A blade motor of 5.7 kg stands on the thin top of a mower deck and turns at 3,300 rpm. One stiffener ahead of it and one behind must stop it rocking. Datum: the spindle's axis and the deck's upper face.

- The deck's top is 2 mm sheet. Two steel runners stand on it lengthwise, their inner faces 200.5 either side of the spindle, and at least 20 high where the stiffeners meet them.
- The motor's square-edged mounting pad ends 68 ahead of and behind the spindle. The motor is 130 in diameter.
- With the deck fully raised, a lift shaft comes within 73 of the spindle at the rear. The shaft is 25 in diameter, and its axis is then 32.5 above the deck. On the right, 186 to 190 from the middle, it carries a crank with a round boss of 40 diameter.
- The spindle's rocking frequency must be at least 70 Hz, against 55 Hz running.
- Rain and clippings lie on the deck.
- 600 a year.

Only 5 mm is free between the pad's edge and the lift shaft, so the stiffener is a thin plate on edge: 3 mm S235, laser-cut and welded to pad, deck and both runners. It ends 71 mm from the spindle and passes the shaft by about 2 mm. At its middle the motor comes within 3 mm of it, so the weld to the pad must leave out the middle 50 mm, or the bead keeps the motor from its seat.

Height gives the stiffness, since it counts to the third power. The rib is 38 mm high over the middle 160 mm, beside the motor, where the bending is greatest. From there it slopes down to 16 mm at 175 mm from the centre, because the runner may be only 20 mm high and must take the weld. The low end also passes under the crank's boss, with about 2 mm to spare, so it must not be made higher.

It is 401 mm long and reaches from runner to runner, so the motor's rocking goes into the runners and not into the sheet. I estimate 85 Hz for the finished deck, still to be tested. The lower corners are cut off by 8 mm, so water can drain past the runners.

The model, in OpenSCAD:

```openscad
// Deck rib. Runs from runner to runner beside the motor's pad, and keeps the spindle's rocking far above its speed.
// Drawn lying flat: x runs across the mower from its middle, y is the height above the deck, and z = 0 is the face against the pad, 68 from the spindle's axis.

$fn = 96;

RAIL = 50;
RAIL_Y = 252;
RAIL_IN = RAIL_Y - RAIL / 2;
LINK_T = 8;
RIVET_HEAD_T = 1.5;
RUNNER_T = 5;
RIB_T = 3;
RIB_H = 38;
RIB_END_H = 16;
RIB_FLAT = 80;
RIB_END = 175;
RIB_DRAIN = 8;
RIB_R = 40;  // rounding where the flat top meets the slopes
PIVOT_Y = RAIL_IN - RIVET_HEAD_T - LINK_T;  // inner face of the pivot plates
SHAFT_PLAY = 1;
END_PLAY = 0.5;
BIG_BUSH = [25, 28, 11.5, 35, 1.5];  // bore, outside, length, flange, its thickness
SMALL_BUSH = [15, 17, 9, 23, 1];
ARM_Y = PIVOT_Y - BIG_BUSH[4] - SHAFT_PLAY - LINK_T;  // inner face of the arms
LUG_Y = ARM_Y - SMALL_BUSH[4] - END_PLAY;  // outer face of the deck's runners

end = LUG_Y - RUNNER_T;
slope = atan((RIB_H - RIB_END_H) / (RIB_END - RIB_FLAT));
arc_x = RIB_FLAT - RIB_R * tan(slope / 2);
arc_steps = 8;

side = [
    [end - RIB_DRAIN, 0],
    [end, RIB_DRAIN],
    [end, RIB_END_H],
    [RIB_END, RIB_END_H],
    // from the slope round to the flat top
    for (i = [0 : arc_steps])
        let (a = slope * (1 - i / arc_steps))
        [arc_x + RIB_R * sin(a), RIB_H - RIB_R + RIB_R * cos(a)]
];

module rib() {
    linear_extrude(height = RIB_T)
        polygon(concat(
            side,
            [for (i = [len(side) - 1 : -1 : 0]) [-side[i][0], side[i][1]]]
        ));
}

rib();
```
